Under a cargo drone, a swinging ledge holds up the parcel box. It hangs from the feet of two posts, on one pin at each.

Measure along the pin from the foot's inner face. The nylon foot runs from 0 to 28 mm, with a 5.3 mm hole. Inside it is a square aluminium tube whose 1.5 mm walls start at 3 and end at 25 mm; their 5.1 mm holes carry the load. The ledge's aluminium hanger, bored 5.0 mm, runs from 28.5 to 40.5 mm and needs about half a millimetre of side play.

The hanger swings by about 33° at each delivery. In a hard landing it pulls across the pin with 145 N. The parcel passes 13.5 mm from the pin's axis. Wet grass is near, and the ledge must come off for repair. Budget for 200 a year.

The hanger sits outside the post, so the pin is a short cantilever. From the hanger's middle to the tube's wall is about 10 mm: 145 N gives 1.45 N m. On a 4.96 mm pin that is 121 MPa, which stainless 303 bears. This steel also turns cleanly and stands wet grass.

The diameter leaves 0.04 mm in the hanger's bore, enough to swing without shaking.

A head, 9 mm across and 1.5 mm thick, retains the hanger. It stays well clear of the parcel. From under the head to the groove is 41.1 mm, against 40.5 mm over foot and hanger, so 0.6 mm of play remains.

The groove, 4 mm across and 0.9 mm wide, takes a standard E-clip at the foot's inner face. It lies at the far end from the bending, so it doesn't weaken the pin where it is loaded. Pulling the clip lets the pin out when the ledge needs repair. The tip is chamfered to find its holes.

The model, in CadQuery:

```python
"""Pivot pin. The origin is under the head, 41.1 mm out from the foot's inner face, and Z points outward."""

import cadquery as cq

EDGE = 0.4
PIN_PLAY = 0.04
FITTING = 28
UPRIGHT_X = 62
PIVOT_D = 5
PIVOT_HEAD = 9
PIVOT_HEAD_H = 1.5
PIVOT_GROOVE = 4
PIVOT_TIP = 3
PIVOT_PLAY = 0.6
CLIP_SLOT = 0.9
HANGER_X = 82.5
HANGER_W = 12

FIT = FITTING / 2
PIVOT_L = HANGER_X + HANGER_W / 2 + PIVOT_PLAY - (UPRIGHT_X - FIT)  # from under the head to the groove

r, groove, end = (PIVOT_D - PIN_PLAY) / 2, -PIVOT_L - CLIP_SLOT, -PIVOT_L - PIVOT_TIP
pin = (
    cq.Workplane("XZ")
    .polyline([
        (0, end),
        (r - EDGE, end),
        (r, end + EDGE),
        (r, groove),
        (PIVOT_GROOVE / 2, groove),
        (PIVOT_GROOVE / 2, -PIVOT_L),
        (r, -PIVOT_L),
        (r, 0),
        (PIVOT_HEAD / 2, 0),
        (PIVOT_HEAD / 2, PIVOT_HEAD_H),
        (0, PIVOT_HEAD_H),
    ])
    .close()
    .revolve(360, (0, 0, 0), (0, 1, 0))
)

result = pin
```
